The rotating cup of a drone's lift motor: 800 a year, four per aircraft. It hangs under the motor, holds the magnets and drives the propeller at up to 10,000 rpm, with 0.21 N m and 12 N of upward thrust at peak.

All depths run down the axis from the motor's mounting face, in mm. The fixed seat above ends at 7. The stator is 35 across, from 8 to 15, and its windings reach 17.2 within 16.3 of the axis. The magnet ring is 38.96 outside and 35.6 inside, also from 8 to 15, so the air gap is only 0.3. Its 14 magnets sit in a steel back of its own, which returns their flux, so the cup need not be magnetic. The shaft is 4.02 across below a 5.5 collar that ends at 18, and it runs on to 27, where it centres the propeller. The propeller's hub is 22 across, seats at 23.5, and has two 3.2 mm holes 12 apart.

The windings need cooling air. The motor works in rain and dust.

With an air gap of 0.3 mm, the magnet seat must run true to the shaft. I turn the bell from 6061-T6 and cut seat and shaft bore in one chucking; windows and threads follow on the mill.

The cup is 41 mm across, which leaves a 1 mm wall round the 39 mm magnet seat. Its rim starts at 7.5, half a millimetre below the fixed seat. A step at 15 stops the magnet ring. The floor lies from 18 to 20, 0.8 mm clear of the windings.

A 19 mm hub goes on to 23.5. With the floor, it gives 5.5 mm of length for the shaft, pressed in with 0.02 mm of interference, and for the two M3 threads. At 6 mm radius, 0.21 N m puts 17.5 N on each screw.

Five windows between 11 and 17.5 mm radius let air to the windings and save weight. The 4 mm spokes between them carry the magnets' torque to the hub; thrust goes from the hub straight into the shaft.

The part in CadQuery (millimetres):

```python
"""Motor bell."""

import cadquery as cq

BELL_D = 41
BELL_Z = (-20, -7.5)
SHAFT_D = 4
STATOR_Z = (-15, -8)
MAGNET_RING = 39
BELL_FLOOR, BELL_HUB_D, BELL_HUB_Z, BELL_WINDOWS, WINDOW_R, SPOKE_W = 2, 19, -23.5, 5, (11, 17.5), 4
PROP_SCREWS = 12


def motor_bell_profile():
    """A cup with a step for the magnet ring and a hub for the propeller."""
    r, ring, floor, bore = BELL_D / 2, MAGNET_RING / 2, BELL_Z[0] + BELL_FLOOR, SHAFT_D / 2
    return [(bore, BELL_HUB_Z), (BELL_HUB_D / 2 - 0.3, BELL_HUB_Z), (BELL_HUB_D / 2, BELL_HUB_Z + 0.3), (BELL_HUB_D / 2, BELL_Z[0]), (r - 1.5, BELL_Z[0]), (r, BELL_Z[0] + 1.5), (r, BELL_Z[1]),
            (ring + 0.3, BELL_Z[1]), (ring, BELL_Z[1] - 0.3), (ring, STATOR_Z[0]), (ring - 1, STATOR_Z[0]), (ring - 1, floor), (bore, floor)]


def bell_windows():
    windows = cq.Workplane("XY").circle(WINDOW_R[1]).circle(WINDOW_R[0]).extrude(BELL_HUB_Z)
    spoke = cq.Workplane("XY").box(BELL_D, SPOKE_W, -2 * BELL_HUB_Z, centered=(False, True, True))
    for i in range(BELL_WINDOWS):
        windows = windows.cut(spoke.rotate((0, 0, 0), (0, 0, 1), i * 360 / BELL_WINDOWS))
    return windows.edges("|Z").fillet(2.2)


screw_holes = cq.Workplane("XY").rarray(PROP_SCREWS, 1, 2, 1).circle(3 / 2).extrude(BELL_HUB_Z)

bell = (
    cq.Workplane("XZ")
    .polyline(motor_bell_profile())
    .close()
    .revolve(360, (0, 0, 0), (0, 1, 0))
    .cut(bell_windows())
    .cut(screw_holes)
)

result = bell
```
